On a duct washing robot, this part joins the aiming turret to a hollow spindle and keeps direct jets off the spindle's lip seal, which lies below between 45 and 62 mm diameter. Taking the spindle's top face as zero, it offers a 29.96 mm pilot 1.3 high, four M4 threads on radius 18.5 (the first 31 degrees from forward) and an O-ring that needs a flat face at +1.5; leads in a 12 mm way rise on the axis, and the turret's foot takes eight M4 screws at x = -31 and 27, y = ±16 and ±48. The seal and its collar end at -2.5, fixed screw heads reach up to -2.7 within 44 mm radius, the hull's lid lies at -11.2, and other screw heads leave a circle of 153 mm; the jet loads the joint with 6.8 N m, in hot water and alkaline cleaner, and we build 100 a year.

The part has to be a flange and a rain cover at once, so I turn it as a shallow inverted dish in 304 stainless. It is 150 mm across, which covers all eight foot screws and clears the heads around it. The skirt hangs 9 mm below the spindle's face. That puts its edge 6.5 mm lower than the lip seal's upper face and still 2.2 mm above the lid.

The web is 4 mm thick. It takes the M4 threads for the turret and lets the four spindle screws sink flush, so the turret's foot lies flat over them. At 6.8 N m each spindle screw carries less than 200 N.

A 30 mm register 1.5 deep centres the dish on the pilot, and its floor closes the O-ring. Only the 12 mm hole for the leads opens inside that ring. The turret's threads go right through, but they come out inside the skirt, outside the O-ring.

CAD program (build123d, mm):

```python
"""Turntable. Its skirt sheds water over the collar and the lip seal.

Z is the height above the floor under the robot: the spindle's top face, the brief's zero, lies at Z = 143.5. X points forward.
"""

import math
from build123d import *

CLEARANCE = {2: 2.4, 2.5: 2.9, 3: 3.4, 4: 4.5, 5: 5.5, 6: 6.6}
SINK = 2.24  # ISO 10642 head, in thread diameters
LEAD_IN = 0.4
TABLE_D, TABLE_Z, TABLE_TOP, TABLE_WEB, TABLE_SKIRT = 150, 134.5, 147.5, 4, 3
SPINDLE_PILOT = 30
REGISTER_H = 1.5
SPINDLE_TOP = TABLE_TOP - TABLE_WEB
TABLE_SCREW_R = 18.5
WIRE_HOLE = 12
WAY_ANGLE = 14
BASE_X = -2
BASE_SCREWS = [(BASE_X + i * 29, y) for i in (-1, 1) for y in (-48, -16, 16, 48)]


def polar(r, angle):
    return r * math.cos(math.radians(angle)), r * math.sin(math.radians(angle))


def ring_of(r, count, start=45):
    return [polar(r, start + 360 * k / count) for k in range(count)]


def stepped(start, lands, inside=False, lead=LEAD_IN):
    """The (r, z) line of a turned outside or bore from its lands (diameter, z where it ends); each edge that stands out is chamfered."""
    way, points, z0 = -1 if inside else 1, [], start
    for k, (d, z1) in enumerate(lands):
        drops = [way * (d - lands[j][0]) / 2 if 0 <= j < len(lands) else math.inf for j in (k - 1, k + 1)]
        a, b = [min(lead, drop / 2, (z1 - z0) / 2.5) if drop > 0 else 0 for drop in drops]
        points += [(d / 2 - way * a, z0), (d / 2, z0 + a)] if a else [(d / 2, z0)]
        points += [(d / 2, z1 - b), (d / 2 - way * b, z1)] if b else [(d / 2, z1)]
        z0 = z1
    return points


def half_section(outside, inside=None):
    inside = inside or [(0, outside[0][1]), (0, outside[-1][1])]
    with BuildSketch(Plane.XZ) as sketch:
        Polygon(*outside, *inside[::-1], align=None)
    return sketch.sketch


def on(z, points):
    return Locations(*[(x, y, z) for x, y in points])


def bored(d, depth):
    """A hole into the face at each place."""
    Cylinder(d / 2, depth, align=(Align.CENTER, Align.CENTER, Align.MAX), mode=Mode.SUBTRACT)


def sunk(d, depth):
    """A clearance hole for a countersunk screw."""
    bored(CLEARANCE[d], depth)
    Cone(CLEARANCE[d] / 2, SINK * d / 2, (SINK * d - CLEARANCE[d]) / 2, align=(Align.CENTER, Align.CENTER, Align.MAX), mode=Mode.SUBTRACT)


TABLE_SCREWS = ring_of(TABLE_SCREW_R, 4, 45 - WAY_ANGLE)  # the first lies 31 degrees from forward, over the spindle's thread
TABLE_OUTSIDE = stepped(TABLE_Z, [(TABLE_D, TABLE_TOP)], lead=0.5)
TABLE_INSIDE = stepped(TABLE_Z, [(TABLE_D - 2 * TABLE_SKIRT, SPINDLE_TOP), (SPINDLE_PILOT, SPINDLE_TOP + REGISTER_H), (WIRE_HOLE, TABLE_TOP)], True)

section = half_section(TABLE_OUTSIDE, TABLE_INSIDE)
with BuildPart() as table:
    revolve(section, Axis.Z)
    with on(TABLE_TOP, TABLE_SCREWS):
        sunk(4, TABLE_WEB)
    with on(TABLE_TOP, BASE_SCREWS):
        bored(4, TABLE_WEB)

result = table.part
```
